The top cover of an indoor six-socket power strip. Datum: middle of the socket row, z up from the strip's underside.

- Sockets at x = ±22, ±66, ±110. Schuko plugs seat at z = 28, where a round-ended face, 33.8 × 7.6 mm, must show; its lid lies below z = 26.3.
- Earth springs 3.4 mm wide rise beside each face, 15 to 18.5 mm off centre, and move outward: 1.5 mm where they grip the plug, at most 1.2 mm at z = 26.3.
- A lower tray meets the cover at z = 10 with a lip 1.2 mm high. At the nose it has a ledge for a wall screw, 8.3 mm in radius about x = −147 and up to z = 12, which must be open from above.
- ST2.9 screws from below: at z = 16.8, (−132, ±19), (−44, ±19), (44, ±19), (−88, −19), (132, 19); at z = 15.3, (160, ±19).
- Rocker switch at x = 148.6: neck 22.2 × 9.6 mm, body 13 mm deep.
- A 7.8 mm cord leaves the tail at z = 20, in a sleeve with a neck 11.2 mm across; a tongue on the tray, 13.6 mm wide at its foot, fills the opening below the sleeve. The cord is clamped at x = 166 by a plate 4 mm thick and screws at y = ±8; pull 60 N.
- Overall 380 × 60 × 45 mm at most; flame class V-0.
- 200,000 a year.

The cover carries the plugs' wells, the switch and the cord's pull, so I mould it in one piece, in PC-ABS V0 with 2 mm walls. The mould parts at z = 10. The cord opening runs down to that line and needs no slide.

The wells are 17.5 mm deep, as the Schuko standard has them; wells of 10 mm would miss it by 7.5 mm. From a seat at z = 28 the full depth would reach 45.5 mm, 0.5 mm over the limit, so I seat the plugs at z = 27.3, and the top is at 44.8 mm. I have asked the socket's designer for a face 0.7 mm shorter, and the lead engineer to put the new seat in the brief. The socket's lid, the contacts and the screws stay where they are. A plug's pins go 0.7 mm deeper, and the contacts grip them at z = 15.7, still 1.6 mm below the end of a 10 mm pin sleeve. The wells have 1.1° of draft; at 2° the grooves behind the earth springs would narrow to 3.8 mm at the floor, less than the 4.2 mm of the slots.

The well floor fills the space above the socket's lid, which backs it across the middle of the well. It is 1 mm thick, like the wall behind the grooves, but the corner where they meet is only 0.7 mm, so the PC-ABS must be a grade rated V-0 at 0.7 mm. Beside the middle, patches of the floor 12 to 13 mm wide have nothing under them. They are its weak spot, and must be pressed with a test finger on the first mouldings before the cover is released. The floor's openings leave 0.2 mm round each face, and slots of 4.2 × 5 mm let the earth springs move.

Screw bosses are cored to 2.3 mm and 5.8 mm across at the mouth. Two hooks hold the switch; their barbs lie under its window, so the mould forms them straight through it. The higher top lifts the switch by 6 mm, and I have asked the tray's designer to make the posts behind it 6 mm taller; its leads grow by as much. The full 6.8 mm would put the rocker's raised end at 45.1 mm, over the limit; it is at 44.3 mm. A rib across the cord is the saddle for the clamp, and two stays carry its pull to the tail wall.

The part in CadQuery (millimetres):

```python
"""Upper shell."""

import math
import cadquery as cq

WALL = 2
RIB = 1.3
BASE_RIB = 1.5
DRAFT = 1
RIB_DRAFT = 0.5
PLAY = 0.2
SEAM, TOP, NOSE, TAIL, HALF = 10, 44.8, -149, 178, 26.5
NOSE_R, TAIL_R = 12, 15
SHELL_ROWS = [(SEAM, NOSE, TAIL, HALF), (24.9, -147.8, 177.2, 25.9), (36.1, -144, 174.8, 25.2), (42.3, -138.3, 170.5, 23.9), (TOP, -133, 166, 22)]
SKIRT, LIP_H = 1, 1.2  # stepped lip at the seam
SCOOP_X = -147
SCOOP_R = 8.5
BARB, BARB_LAND, BARB_LEAD = 0.5, 0.4, 1.8  # snap hooks
DISH_Z, DISH_RUN = 41, 5  # switch recess, between two arcs of (centre x, radius); it keeps the rocker under 45 mm
DISH_FRONT, DISH_BACK = (85, 55.5), (120, 38)
COUNT, PITCH = 6, 44
SOCKETS = [PITCH * (i - (COUNT - 1) / 2) for i in range(COUNT)]
FLOOR, WELL_L, WELL_W, WELL_ARC, WELL_CORNER, WELL_DRAFT, WELL_WALL = 27.3, 42.2, 40.2, 28, 5, 1.1, 1.7  # 17.5 mm deep, for Schuko
FLOOR_WALL = 1  # well floor, down to the socket's lid
GROOVE_W, GROOVE_DEEP = 5, 0.7
SLOT_W, SLOT_Y, SLOT_L = 4.2, 17.3, 5
FACE_L = 33.8
FACE_W = 7.6
BOX_TOP = FLOOR - FLOOR_WALL
SHUTTER_H = 5.3
TIP_ROOM, TIP_DROP = 2, 2.2  # room over and under a moving part inside the socket
SHUTTER_Z = BOX_TOP - TIP_ROOM - SHUTTER_H
DECK = 1.5
DECK_TOP = SHUTTER_Z - TIP_DROP
DECK_Z = DECK_TOP - DECK
PILOT = 2.3
BOSS_D = 5.8
SCREW_Y = 19
DECK_SCREWS = [(k * PITCH, side * SCREW_Y) for k in (-3, -1, 1) for side in (-1, 1)]  # case screws whose bosses start at z = 16.8
TAIL_SCREWS = [(160, side * SCREW_Y) for side in (-1, 1)]
CARRIER_SCREWS = [(-2 * PITCH, -SCREW_Y), (3 * PITCH, SCREW_Y)]
SWITCH_X = 148.6
SWITCH_L = 22.2
SWITCH_W = 9.6
SWITCH_DEEP = 13
HOOK_W = 5
PANEL_Z = DISH_Z - WALL
CORD_D = 7.8
CORD_Z = 20
SQUEEZE = 0.6
NECK_D = 11.2
GATE_W = 14
CLAMP_X = 166
CLAMP_SPAN = 16
CLAMP_T = 4
CLAMP_Z = CORD_Z - CORD_D / 2 + SQUEEZE - CLAMP_T
CLAMP_SCREWS = [(CLAMP_X, side * CLAMP_SPAN / 2) for side in (-1, 1)]


def at(points, body):
    """Copies of a body at the points."""
    return cq.Workplane().pushPoints(points).eachpoint(lambda loc: body.val().moved(loc))


def at_sockets(body, z=0):
    return at([(x, 0, z) for x in SOCKETS], body)


def slope(angle):
    return math.tan(math.radians(angle))


def wedge(length, width, height, draft):
    """A block from z = 0 to height whose sides lean outward by draft on the way."""
    lean = 2 * abs(height) * slope(draft)
    return (
        cq.Workplane()
        .rect(length, width)
        .workplane(offset=height)
        .rect(length + lean, width + lean)
        .loft(ruled=True)
    )


def case_plan(nose, tail, half, inset):
    return (
        cq.Sketch()
        .push([((nose + tail) / 2, 0)])
        .rect(tail - nose - 2 * inset, 2 * (half - inset))
        .reset()
        .vertices("<X")
        .fillet(NOSE_R - inset)
        .reset()
        .vertices(">X")
        .fillet(TAIL_R - inset)
        .reset()
    )


def case_form(rows, inset=0):
    """The smooth body of one half of the case, or what lies inset under its skin."""
    depth = abs(rows[-1][0] - SEAM)
    sections = []
    for z, *sizes in rows:
        part = (z - SEAM) / depth  # the wall turns from upright to level
        plan = case_plan(*sizes, inset * (1 - abs(part) ** 3 / 2))
        outline = plan.faces().val().outerWire()
        sections.append(outline.moved(cq.Location((0, 0, z - inset * part))))
    return cq.Workplane(obj=cq.Solid.makeLoft(sections))


def seam_plan(inset):
    """The outline at the seam, round the scoop in the nose."""
    return (
        case_plan(NOSE, TAIL, HALF, inset)
        .push([(SCOOP_X, 0)])
        .circle(SCOOP_R + inset, mode="s")
        .reset()
        .clean()
    )


def scoop(to_z, grow=0):
    """The finger-wide hollow in the nose, opening from the seam toward to_z."""
    radius, height = SCOOP_R + grow, to_z - SEAM
    cone = cq.Solid.makeCone(radius, radius + height * slope(DRAFT), height)
    return cq.Workplane(obj=cone).rotate((0, 0, 0), (0, 0, 1), 180).translate((SCOOP_X, 0, SEAM))


def well(grow=0, floor=FLOOR):
    """One barrel-shaped socket well."""
    plan = cq.Sketch().rect(WELL_L + 2 * grow, 2 * WELL_W)
    for side in (-1, 1):
        plan = (
            plan.reset()
            .push([(0, side * (WELL_ARC - WELL_W / 2))])
            .circle(WELL_ARC + grow, mode="i")
        )
    plan = plan.reset().vertices().fillet(WELL_CORNER + grow).reset()
    return (
        cq.Workplane()
        .placeSketch(plan)
        .extrude(TOP - floor, taper=WELL_DRAFT)
        .faces(">Z")
        .edges()
        .fillet(0.8 + grow / 2)
        .rotate((0, 0, 0), (1, 0, 0), 180)
        .translate((0, 0, TOP))
    )


def switch_dish(grow=0):
    """The recess across the top in which the switch sits."""
    low, high = DISH_Z - grow, TOP + 1
    rise, run = high - low, 2 + DISH_RUN + grow / 2
    bank_r = (run**2 + rise**2) / (2 * rise)  # the bank leaves the floor level
    half_turn = math.atan2(rise, run)

    def disc(x, radius, way):
        start = x + radius + way * grow / 2 - way * 2
        middle = (start + way * bank_r * math.sin(half_turn), low + bank_r * (1 - math.cos(half_turn)))
        return (
            cq.Workplane("XZ")
            .moveTo(start, low)
            .threePointArc(middle, (start + way * run, high))
            .lineTo(x, high)
            .lineTo(x, low)
            .close()
            .revolve(360, (x, 0), (x, 1))
        )

    return disc(*DISH_BACK, 1).cut(disc(*DISH_FRONT, -1))


def cord_gate():
    """The opening in the tail, seen along the cord."""
    foot = GATE_W / 2
    head = foot - (CORD_Z - SEAM) * slope(2 * DRAFT)
    gate = (
        cq.Workplane("YZ", origin=(TAIL, 0, 0))
        .polyline([(-foot, SEAM), (foot, SEAM), (head, CORD_Z), (-head, CORD_Z)])
        .close()
        .extrude(-2 * WALL)
    )
    neck = cq.Workplane("YZ", origin=(TAIL, 0, CORD_Z)).circle(NECK_D / 2).extrude(-2 * WALL)
    return gate.union(neck)


def boss(height):
    """A cored screw boss that widens upward from its mouth."""
    flare = height * slope(RIB_DRAFT)
    post = cq.Solid.makeCone(BOSS_D / 2, BOSS_D / 2 + flare, height)
    core = cq.Solid.makeCone(PILOT / 2, PILOT / 2 - flare, height)
    return cq.Workplane(obj=post).cut(cq.Workplane(obj=core))


def hook(width, thick, length, barb=BARB):
    """A snap hook that hangs from z = 0 beyond y = 0; its barb points to -y."""
    lean, end = length * slope(RIB_DRAFT), length + BARB_LEAD
    profile = (
        cq.Workplane("YZ")
        .polyline([(0, 0), (-lean, -length), (-barb, -length), (-barb, -length - BARB_LAND), (PLAY, -end), (2 * thick, -end), (2 * thick, 0)])
        .close()
        .extrude(width, both=True)
    )
    return wedge(width, 2 * thick + barb, -end, -RIB_DRAFT).translate((0, -barb / 2, 0)).intersect(profile)


saddle_z, clamp_top = CORD_Z + CORD_D / 2 - SQUEEZE, CLAMP_Z + CLAMP_T
room = (
    case_form(SHELL_ROWS, WALL)
    .cut(scoop(TOP, WALL))
    .cut(switch_dish(WALL))
    .cut(at_sockets(well(WELL_WALL, BOX_TOP)))
)
# saddle that the cord is clamped against, and stays that lead its pull to the wall
saddle = wedge(RIB, CLAMP_SPAN - BOSS_D + 2, TOP - saddle_z, RIB_DRAFT)
stay_l = TAIL - CLAMP_X
stay = wedge(stay_l, RIB - 0.2, TOP - saddle_z, RIB_DRAFT)
room = room.cut(saddle.translate((CLAMP_X, 0, saddle_z)))
room = room.cut(at([(x + BOSS_D / 2 - 1 + stay_l / 2, y, saddle_z) for x, y in CLAMP_SCREWS], stay))
for places, mouth in ((DECK_SCREWS + CARRIER_SCREWS, DECK_TOP), (TAIL_SCREWS, DECK_Z), (CLAMP_SCREWS, clamp_top)):
    room = room.cut(at([(x, y, mouth) for x, y in places], boss(TOP - mouth)))

shell = case_form(SHELL_ROWS).cut(at_sockets(well()))
rims = [edge for wire in shell.faces(">Z").val().innerWires() for edge in wire.Edges()]
shell = shell.newObject(rims).fillet(0.5)
shell = shell.cut(scoop(TOP)).cut(switch_dish()).cut(room)

# rebate for the base's lip
rebate = cq.Workplane().placeSketch(seam_plan(SKIRT)).extrude(LIP_H + PLAY)
shell = shell.cut(rebate.translate((0, 0, SEAM)))

# grooves behind the earth clips
groove = wedge(GROOVE_W, WELL_W + 2 * GROOVE_DEEP, FLOOR - TOP, -WELL_DRAFT)
shell = shell.cut(at_sockets(groove, TOP))

# openings for the inserts and the clips
inserts = (
    cq.Workplane(origin=(0, 0, FLOOR))
    .pushPoints([(x, 0) for x in SOCKETS])
    .slot2D(FACE_L + 2 * PLAY, FACE_W + 2 * PLAY)
    .extrude(BOX_TOP - FLOOR)
)
clips = (
    cq.Workplane(origin=(0, 0, FLOOR))
    .pushPoints([(x, side * SLOT_Y) for x in SOCKETS for side in (-1, 1)])
    .rect(SLOT_W, SLOT_L)
    .extrude(BOX_TOP - FLOOR)
)
shell = shell.cut(inserts).cut(clips)

shell = shell.cut(
    cq.Workplane(origin=(SWITCH_X, 0, PANEL_Z))
    .box(SWITCH_W + 2 * PLAY, SWITCH_L + 2 * PLAY, WALL, centered=(True, True, False))
)
# hooks that hold the switch against the panel
for angle in (0, 180):
    shell = shell.union(
        hook(HOOK_W, BASE_RIB, SWITCH_DEEP)
        .translate((0, SWITCH_L / 2 + PLAY, 0))
        .rotate((0, 0, 0), (0, 0, 1), angle)
        .translate((SWITCH_X, 0, PANEL_Z))
    )
shell = shell.cut(cord_gate())

result = shell
```
